On the side away from its output, a robot's joint drive carries a free-turning disc, so that the moving link is held on both sides. Design that disc.

Heights are from the case's flat seat, outward.
1. A 4 x 7 x 2.5 mm ball bearing sits in the disc, from 1 to 3.5 mm, and slides on a fixed 3.95 mm peg that ends at 3.6 mm.
2. The link's flat face lies at 4.5 mm. It is 20 mm wide and has four 2.2 mm holes on a 14 mm circle for M2 screws, which reach up to 3.5 mm into the disc.
3. During assembly the disc is pushed 0.9 mm toward the case; the peg must not then stand out of it.
4. A 1.5 mm jig pin, entering from the side, must be able to square the disc with the link.
5. Load: about 90 N across the axis.
6. Yearly need: 140,000.

Everything here is round except five small holes, so the disc is turned from 6061-T6 bar, then drilled, tapped and anodised, with seat and threads plugged. Aluminium takes M2 threads that survive repeated service.

The disc is 18 mm across, inside the link's 20 mm, and 3.5 mm thick from 1 to 4.5 mm. That gives the screws their full 3.5 mm of thread.

The bearing's seat is 6.99 mm, a light press, and 2.5 mm deep. Beyond it a 1 mm lip with a 6 mm bore stops the outer ring and stays clear of the inner one. The bore also lets the peg through: pushed in by 0.9 mm, the disc's outer face is at 3.6 mm, flush with the peg's end, and 0.1 mm remains under the disc.

A 1.5 mm hole, 2 mm deep in the rim at half thickness, takes the jig's pin. Both rims are chamfered.

CAD program (build123d, mm):

```python
"""Idler. The case's flat seat lies at z = -18, and outward is -z, so the disc's 1 to 4.5 mm run from z = -19 to -22.5."""

from math import cos, radians, sin, tan
from build123d import *

DISC_D, DISC_BACK, DISC_FACE, DISC_CIRCLE = 18, 19, 22.5, 14
DISC_HOLES = [(DISC_CIRCLE / 2 * cos(radians(a)), DISC_CIRCLE / 2 * sin(radians(a))) for a in range(45, 360, 90)]
IDLER_BEARING = (4, 7, 2.5)
PRESS = 0.02
INDEX_D, INDEX_DEPTH = 1.5, 2  # a hole in each disc's rim marks zero, and takes the jig's pin that squares the disc with its link
IDLER_BORE, IDLER_SEAT = 6, IDLER_BEARING[1] - PRESS / 2
TAPPED_M2 = 2
FRONT = Plane.XZ
TOP = Plane.XY
CUT = Mode.SUBTRACT


def anticlockwise(points):
    area = sum(a[0] * b[1] - b[0] * a[1] for a, b in zip(points, points[1:] + points[:1]))
    return points if area > 0 else points[::-1]


def outline(points, inset=0):
    """A sketch through the corners (x, y, radius), set in by inset."""
    points, ends = anticlockwise(list(points)), []
    for before, p, after in zip(points[-1:] + points[:-1], points, points[1:] + points[:1]):
        u, v = (Vector(p[:2]) - Vector(before[:2])).normalized(), (Vector(after[:2]) - Vector(p[:2])).normalized()
        corner = Vector(p[:2]) + Vector(-u.Y - v.Y, u.X + v.X) * (inset / (1 + u.dot(v)))
        radius = max(p[2] - inset * (1 if u.cross(v).Z > 0 else -1), 0) if p[2:] and p[2] else 0
        run = radius * tan(radians(u.get_angle(v)) / 2)
        ends.append((corner - u * run, corner + v * run, u))
    with BuildSketch() as sketch:
        with BuildLine():
            for (a, b, u), (following, _, _) in zip(ends, ends[1:] + ends[:1]):
                if (b - a).length > 1e-6:
                    TangentArc(a, b, tangent=u)
                if (following - b).length > 1e-6:
                    Line(b, following)
        make_face()
    return sketch.sketch


def circles(d, points=((0, 0),)):
    with BuildSketch() as sketch:
        with Locations(*points):
            Circle(d / 2)
    return sketch.sketch


def pad(sketch, start, end, draft=0, on=TOP, mode=Mode.ADD):
    """Extrudes a sketch from one level of a view to another; it narrows on the way by the draft."""
    solids = []
    for face in sketch.faces():
        face = face if face.normal_at().Z > 0 else -face
        solid = extrude(face, abs(end - start), taper=draft, mode=Mode.PRIVATE)
        solids.append(on.offset(start) * (solid if end > start else solid.mirror(TOP)))
    add(solids, mode=mode)


def turned(profile, at=(0, 0), mode=Mode.ADD):
    """Revolves a profile (radius, z) about an upright axis."""
    add(Pos(*at) * revolve(FRONT * outline(profile), Axis.Z, mode=Mode.PRIVATE), mode=mode)


def disc_rim(way):
    r = DISC_D / 2
    return [(x, way * z) for x, z in ((r - 0.3, DISC_BACK), (r, DISC_BACK + 0.3), (r, DISC_FACE - 0.4), (r - 0.4, DISC_FACE))]


def disc_holes(way):
    pad(circles(TAPPED_M2, DISC_HOLES), way * DISC_BACK, way * DISC_FACE, mode=CUT)
    r, tip = INDEX_D / 2, DISC_D / 2 - INDEX_DEPTH
    drill = outline([(tip, 0), (tip + 0.6 * r, r), (DISC_D, r), (DISC_D, 0)])
    add(Pos(0, 0, way * (DISC_BACK + DISC_FACE) / 2) * revolve(drill, Axis.X, mode=Mode.PRIVATE), mode=CUT)


r, floor = IDLER_SEAT / 2, -DISC_BACK - IDLER_BEARING[2]
with BuildPart() as idler:
    turned([(IDLER_BORE / 2, -DISC_FACE), (IDLER_BORE / 2, floor), (r, floor), (r, -DISC_BACK - 0.3), (r + 0.3, -DISC_BACK), *disc_rim(-1)])
    disc_holes(-1)

result = idler.part
```
